An exoskeleton's pelvis frame is strapped to the wearer with a belt in two halves, joined in front by a steel loop. The left half opens the belt each day. This right half sets its size, once for each wearer.

Measured along the belt from the middle of the back, the frame at its narrowest setting offers two M4 threads at 44 and 60 mm, 12 mm off the belt's centre line. The screws have 12 mm washers. The loop is of 4 mm wire and takes 50 mm webbing. Its near bar must be able to stand anywhere from 460 to 700 mm along.

Closing is by 100 mm of hook tape at the free end. With both hip drives at full torque this half is pulled with about 220 N. It never catches a fall; other straps do that. No loose tail may hang where the wearer's hands or crutches pass. 10 a year.

The strap passes round the loop's bar and doubles back on itself, so the tape carries only half of the 220 N. On 50 x 100 mm that is 0.02 N/mm².

The length comes from the largest setting. 700 mm to the bar, about 10 mm round it, 25 mm to come down onto the belt and 100 mm of tape make 835 mm from the middle of the back. The strap starts 4 mm from there and is cut at 814, so it ends at 818, 17 mm short. At that setting only about 83 mm of the tape grip, at 0.026 N/mm². Nylon hook and loop bears some 0.07 N/mm² in shear, so it still holds. At the smallest setting the returning end is long, about 350 mm, but it still lies flat on the belt and does not hang down.

For that the outer face has loop pile along its whole length. The end closes wherever it lands, and no slide or row of holes is needed.

It is 50 mm webbing, 2 mm thick, to fill the loop. Two 4.5 mm holes at the back take the M4 screws, with the washers to spread their pull. They lie 13 mm from the webbing's edge. Everything is cut flat, and only the tape is sewn on.

The model, in CadQuery:

```python
"""Belt end. The right half, which sets the belt's size: it closes on itself, with a long flap to let out.

Drawn closed, with the loop's bar 475 mm along. x runs from the middle of the back, y rearward; the strap starts at x = 4.
It is drawn in the left half's place and turned over for the right, so its holes lie above the centre line here and below it in use.
"""

import math
import cadquery as cq

CLEAR = {2: 2.4, 3: 3.4, 4: 4.5, 5: 5.5, 6: 6.6, 8: 9, 10: 11}
WEB_T, TAPE_T = 2, 1.5  # webbing, and hook tape as it lies in the pile
FOLD_R = 3
LUG_MID = 68
SIDE_ARM = (16, 35)
SIDE_ARM_Y = 148
BELT_SCREWS = (44, 60)
BELT_W, BELT_Z, BELT_X, BELT_FRONT, BELT_R = 50, 80, 162, -107, 105
LOOP_WIRE, LOOP_GAP = 4, 14
BELT_FLAP_SLOPE = 6
BELT_END_ARC = 40  # degrees round the rear corner to the flap's end, as drawn; this sets the strap's length


def polar(r, angle):
    return r * math.cos(math.radians(angle)), r * math.sin(math.radians(angle))


def rounded_line(points):
    """A centre line (start, heading, moves) through corners (x, y, radius). A move is a length, or (angle to the left, radius)."""
    legs = [(math.dist(a[:2], b[:2]), math.degrees(math.atan2(b[1] - a[1], b[0] - a[0]))) for a, b in zip(points, points[1:])]
    moves, used = [], 0
    for (length, way), (_, next_way), corner in zip(legs, legs[1:], points[1:]):
        turn = (next_way - way + 180) % 360 - 180
        tangent = corner[2] * math.tan(math.radians(abs(turn) / 2))
        moves += [length - used - tangent, (turn, corner[2])]
        used = tangent
    return points[0], legs[0][1], moves + [legs[-1][0] - used]


def run_of(moves):
    return sum(math.radians(abs(m[0])) * m[1] if isinstance(m, tuple) else m for m in moves)


def station(line, run, left=0):
    """The point so far along a centre line and to the left of it."""
    point, way = cq.Vector(*line[0]), line[1]
    for move in line[2]:
        step = min(run, run_of([move]))
        if isinstance(move, tuple):
            radius = math.copysign(move[1], move[0])
            turn = math.degrees(step / radius)
            point, way = point + cq.Vector(*polar(radius, way + 90)) - cq.Vector(*polar(radius, way + turn + 90)), way + turn
        else:
            point += cq.Vector(*polar(step, way))
        run -= step
    point += cq.Vector(*polar(left, way + 90))
    return point.x, point.y


def draw_move(outline, line, move, start, end, left):
    """Draw one move of a centre line, to the left of it, from one run to another."""
    if isinstance(move, tuple):
        return outline.threePointArc(station(line, (start + end) / 2, left), station(line, end, left))
    return outline.lineTo(*station(line, end, left))


def make_band(line, thickness, width):
    """A strip that follows a centre line in the XY plane."""
    runs = [run_of(line[2][:k]) for k in range(len(line[2]) + 1)]
    legs = list(zip(line[2], runs, runs[1:]))
    outline = cq.Workplane("XY").moveTo(*station(line, 0, thickness / 2))
    for move, start, end in legs:
        outline = draw_move(outline, line, move, start, end, thickness / 2)
    outline = outline.lineTo(*station(line, runs[-1], -thickness / 2))
    for move, start, end in reversed(legs):
        outline = draw_move(outline, line, move, end, start, -thickness / 2)
    return outline.close().extrude(width / 2, both=True)


LAP_T = WEB_T + TAPE_T
SIDE_ARM_FACE = SIDE_ARM_Y - SIDE_ARM[0] / 2
BELT_REAR = SIDE_ARM_FACE - WEB_T / 2
BELT_LINE = rounded_line([(4, BELT_REAR), (BELT_X, BELT_REAR, BELT_R - 10), (BELT_X, BELT_FRONT, BELT_R), ((LOOP_GAP + LOOP_WIRE) / 2, BELT_FRONT)])
BELT_HOLE = [(x, BELT_Z - LUG_MID) for x in BELT_SCREWS]


def belt_fold():
    """Round the loop's bar, and back down onto the belt's straight front."""
    slope, ease = math.radians(BELT_FLAP_SLOPE), 10 * WEB_T
    down = (FOLD_R * (1 + math.cos(slope)) - ease * (1 - math.cos(slope)) - LAP_T) / math.sin(slope)
    return [(180 + BELT_FLAP_SLOPE, FOLD_R), down, (-BELT_FLAP_SLOPE, ease), BELT_LINE[2][-1] - down * math.cos(slope) - (FOLD_R + ease) * math.sin(slope)]


BELT_END_FLAP = [*belt_fold(), (90, BELT_R + LAP_T), BELT_LINE[2][2], (BELT_END_ARC, BELT_R - 10 + LAP_T)]

screw_holes = (
    cq.Workplane("XZ", origin=(0, BELT_REAR, 0))
    .pushPoints(BELT_HOLE)
    .circle(CLEAR[4] / 2)
    .extrude((WEB_T + 1) / 2, both=True)
)

result = make_band((*BELT_LINE[:2], BELT_LINE[2] + BELT_END_FLAP), WEB_T, BELT_W).cut(screw_holes)
```
